Stainless tubes in a food gripper end in the open. Whey or wash water that gets inside cannot be cleaned out, so each free end has to be shut for good.

- Tube: 18 outside, 12 inside, 304 stainless, cut square.
- The closure carries no load but must stand knocks from plastic moulds.
- Nothing may stand out beyond the tube's outside, and no gap may hold liquid.
- Daily foam and rinsing.
- Eight for each gripper, 1,600 a year.

A push-in plug would leave a gap round its edge that holds whey, so the end gets a disc that is welded on all round.

The disc has the tube's own diameter of 18. It covers the full 3 mm of wall, and the edge weld can be dressed flush with the outside. It is 3 thick, like the wall, so both sides of the joint take the heat alike.

It is the same 304 as the tube, which avoids a second alloy at the weld. With no hole and no step it has no right or wrong way round. A laser cuts it from sheet, many at a time.

CAD program (build123d, mm):

```python
"""Chord cap. Welded on, it keeps whey and wash water out of the tube."""

from build123d import *

CHEEK_T = 3
CHORD_D = 18
HANGING = (Align.CENTER, Align.CENTER, Align.MAX)


def facing(way, x=0, y=0, z=0):
    normal = Vector(*(way[1] == axis for axis in "xyz")) * (1 if way[0] == "+" else -1)
    return Plane((x, y, z), (0, 1, 0) if way[1] == "x" else (1, 0, 0), normal)


def rod(face, d, depth, mode=Mode.ADD):
    with Locations(face):
        Cylinder(d / 2, depth, align=HANGING, mode=mode)


with BuildPart() as part:
    rod(facing("-z"), CHORD_D, CHEEK_T)

result = part.part
```
